- Turns the last part of a mainsheet through about a quarter turn, and stops when the rope pulls back, so that a hand can hold it.
- Rope: 8 to 10 mm polyester, 500 N; no more than 170 N should be left at the hand.
- Runs between cheeks 14.6 mm apart. A nut boss limits it to 58 mm across.
- Bearing: each side has 27 acetal balls of 4 mm, centres on a 19.4 mm radius and 5.6 mm from the mid-plane. The cheeks carry the inner races, on rings from 14.8 to 17.3 mm radius that end 3.85 mm from the mid-plane.
- A pawl 4.8 mm thick pivots 9.7 mm from the axis. Its hooked claw works between 14.5 and 17.6 mm radius.
- One ball row is laid in the sheave before its cheek goes on.
- Salt water, no oil. 2,000 a year.

The grip settles the groove. At a friction of 0.2, a 50 degree V over a quarter turn gives e^(0.1π / sin 25°) = 2.1, so 500 N becomes 238 N. Edges must bite off the rest: the rope touches the flanks at 24.5 to 26.4 mm radius, so sixteen 4.5 mm cross holes are centred on 25.2 mm. A rope test must confirm 170 N.

I turn the sheave from 6061-T6, then mill and cross drill it: the groove and ball tracks need to be round and true, and the V would need slides in a die. Hard anodising takes the wear. It is 57 mm across and 14 mm wide, with 1.8 mm of wall between groove and ball track.

A 7 mm web between the ball rows holds twelve tooth gaps, so the rope slips back 15 mm at most before the pawl catches. Their roots are rounded 1.3 mm and stay 3.6 mm from the groove. A 0.4 mm lip on one track keeps its balls in during assembly.

CAD program (FreeCAD, mm):

```python
"""Ratchet sheave."""

from math import asin, atan2, cos, degrees, hypot, radians, sin, sqrt
import FreeCAD as App
import Part
from FreeCAD import Vector

PLAY = 0.1
BALL_LIP = 0.4  # keeps a row of balls in its track while the next piece goes on
PAWL_Z = -9.7
CHEEK_IN = 7.3
SHEAVE_R, SHEAVE_HALF, GROOVE_R, GROOVE_ROOT, GROOVE_MOUTH = 28.5, 7, 21, 2, 5.5  # a 50 degree V, which wedges rope of 8 to 10 mm
GRIP_HOLES, GRIP_D, GRIP_R = 16, 4.5, 25.2  # cross holes, whose edges bite the wedged rope
BALL_D = 4
RACE_R = 19.4
RACE = BALL_D / 2 + PLAY
BALL_Y = CHEEK_IN + BALL_LIP - RACE
WEB = BALL_Y - RACE
TEETH, TOOTH_R, TOOTH_ROOT, BACKLASH = 12, 15, 1.3, 0.6
LIP_R = 17.4
PAWL_EYE = 4.75
CLAW_HEEL = (-14.5, -0.2)
CLAW_TOP = (-13.2, 3.6)


def polar(r, angle, centre=(0, 0)):
    return centre[0] + r * cos(radians(angle)), centre[1] + r * sin(radians(angle))


def tangent(point, r, side):
    """Where a line from the point touches the circle of radius r about the origin."""
    return polar(r, degrees(atan2(point[1], point[0])) + side * (90 - degrees(asin(r / hypot(*point)))))


def tooth_gap():
    """Steep face, root and ramp of the gap in which the claw lies, as corners about the sheave's axis."""
    heel, top, eye = (Vector(x, y + PAWL_Z, 0) for x, y in (CLAW_HEEL, CLAW_TOP, tangent(CLAW_HEEL, PAWL_EYE, 1)))
    back = (heel - eye).normalize() * BACKLASH
    return [top + (top - heel) * 0.3 + back, heel + back, heel + (eye - heel) * 0.45]


def section(*points):
    """Points of the half section, given as radius and height."""
    return [Vector(r, 0, z) for r, z in points]


# half section, with the lip at the inner edge of the lower ball track
lip_end = RACE_R - sqrt(RACE**2 - (RACE - BALL_LIP) ** 2)
lip = section(
    (TOOTH_R, -WEB),
    (LIP_R, -WEB),
    (LIP_R + BALL_LIP, -WEB - BALL_LIP),
    (lip_end, -WEB - BALL_LIP),
)
rim = section(
    (RACE_R + RACE, -BALL_Y),
    (RACE_R + RACE, -SHEAVE_HALF + BALL_LIP),
    (RACE_R + RACE + BALL_LIP, -SHEAVE_HALF),
    (SHEAVE_R, -SHEAVE_HALF),
    (SHEAVE_R, -GROOVE_MOUTH),
    (GROOVE_R, -GROOVE_ROOT),
    (GROOVE_R, GROOVE_ROOT),
    (SHEAVE_R, GROOVE_MOUTH),
    (SHEAVE_R, SHEAVE_HALF),
    (RACE_R + RACE + BALL_LIP, SHEAVE_HALF),
    (RACE_R + RACE, SHEAVE_HALF - BALL_LIP),
    (RACE_R + RACE, BALL_Y),
)
web = section((RACE_R, WEB), (TOOTH_R, WEB), (TOOTH_R, -WEB))
lower_mid, upper_mid = section((RACE_R, -WEB), polar(RACE, -45, (RACE_R, BALL_Y)))
profile = Part.Wire([
    Part.makePolygon(lip),
    Part.Arc(lip[-1], lower_mid, rim[0]).toShape(),
    Part.makePolygon(rim),
    Part.Arc(rim[-1], upper_mid, web[0]).toShape(),
    Part.makePolygon(web),
])
sheave = Part.Face(profile).revolve(Vector(0, 0, 0), Vector(0, 0, 1), 360)

face, root, ramp = tooth_gap()
gap = Part.Face(Part.makePolygon([face, root, ramp, face])).extrude(Vector(0, 0, 2 * WEB))
gap.translate(Vector(0, 0, -WEB))
root_edge = min(gap.Edges, key=lambda e: e.CenterOfMass.distanceToPoint(root))
gap = gap.makeFillet(TOOTH_ROOT, [root_edge])
for i in range(TEETH):
    sheave = sheave.cut(gap.rotated(Vector(0, 0, 0), Vector(0, 0, 1), i * 360 / TEETH))

grip_holes = [
    Part.makeCylinder(
        GRIP_D / 2,
        2 * SHEAVE_HALF + 2,
        Vector(*polar(GRIP_R, i * 360 / GRIP_HOLES), -SHEAVE_HALF - 1),
    )
    for i in range(GRIP_HOLES)
]

result = sheave.cut(grip_holes).removeSplitter()
Part.show(result)
```
